Two fingers pinch a pair of these to free a syringe pump's drive.
- Each is pressed on a 5 mm grooved steel pin that stands 12.5 mm out of the pusher's top. It must not rub on that top.
- The pins are 31 mm apart. One moves toward the other by 6 mm, and the tabs must not meet.
- Finger force up to 25 N, on the outer sides, many times a day; comfortable in gloves.
- One shape has to serve both pins.
- Wiped with 70% ethanol.
- 3,000 a year, two per pump.

I mould it in ABS, as a shell: a solid block this thick would sink. It is 17.5 mm wide, 21 high and 13 deep. The side toward the finger is smooth, 2 mm thick, with its edges rounded to 1.8 mm. The other side is cored out, with 1.6 mm walls and crossed 1.2 mm ribs that carry the finger's push to the boss.

The boss has a 5 mm hole, 12.1 mm deep, so the pin's end stops the tab 0.4 mm above the pusher. A side core forms that hole; the rest pulls straight, with 1° of draft outside.

The tab reaches 8.5 mm inward from its pin. With the pins closed to 25 mm, 8 mm remain between the two. Turned half round, the same piece fits the other pin. Ethanol on the pressed boss is to be tested.

The model, in build123d:

```python
"""Release tab. Smooth toward the finger, cored out on the other side."""

from build123d import *

DRAFT = 1
TAB_W = 17.5
TAB_H = 21
TAB_Y = (-4.5, 8.5)
TAB_HOLE = (5, 12.1)
DOWN = (Align.CENTER, Align.CENTER, Align.MAX)
CUT = Mode.SUBTRACT
X, Y, Z = Vector(1, 0, 0), Vector(0, 1, 0), Vector(0, 0, 1)


def facing(way, x=0, y=0, z=0):
    """The place at x, y, z whose own z points this way."""
    return Location(Plane((x, y, z), Y if way.X else X, way))


def drilled(d, depth, *places):
    with Locations(*places):
        Cylinder(d / 2, depth, align=DOWN, mode=CUT)


def rounded(*corners):
    """A flat outline through corners (x, y) or (x, y, radius)."""
    with BuildSketch() as outline:
        Polygon(*[c[:2] for c in corners], align=None)
        for x, y, r in (c for c in corners if len(c) > 2):
            fillet(outline.vertices().sort_by_distance((x, y, 0))[0], r)
    face = outline.face()
    return face if face.normal_at().Z > 0 else -face


def symmetric(*half):
    """The same, from its half on the +x side."""
    return rounded(*half, *[(-c[0], *c[1:]) for c in half[::-1]])


def tab_cores():
    """The hollows between a tab's crossed ribs."""
    with BuildPart() as cores:
        with BuildSketch(Plane.XZ.offset(-TAB_Y[1])):
            add(symmetric((TAB_W / 2 - 1.6, 1.6), (TAB_W / 2 - 1.6, TAB_H - 1.6, 2.4)))
            with Locations((0, TAB_H - 7), (0, TAB_H - 18)):
                Rectangle(1.2, 30, rotation=50, mode=CUT)
                Rectangle(1.2, 30, rotation=-50, mode=CUT)
        extrude(amount=TAB_Y[1] - TAB_Y[0] - 2, taper=0.6)
        with BuildSketch(Plane.XZ.offset(-4.2)):  # boss round the pin
            Rectangle(8.4, 2 * TAB_HOLE[1] + 3)
        extrude(amount=8, taper=-DRAFT, mode=CUT)
    return cores.part


with BuildPart() as tab:
    with BuildSketch(Plane.XZ.offset(-TAB_Y[1])):
        add(symmetric((TAB_W / 2, 0), (TAB_W / 2, TAB_H, 4)))
    extrude(amount=TAB_Y[1] - TAB_Y[0], taper=DRAFT)
    fillet([e for e in tab.faces().sort_by(Axis.Y)[0].edges() if e.center().Z > 1], 1.8)
    add(tab_cores(), mode=CUT)
    drilled(*TAB_HOLE, facing(-Z))

result = tab.part
```
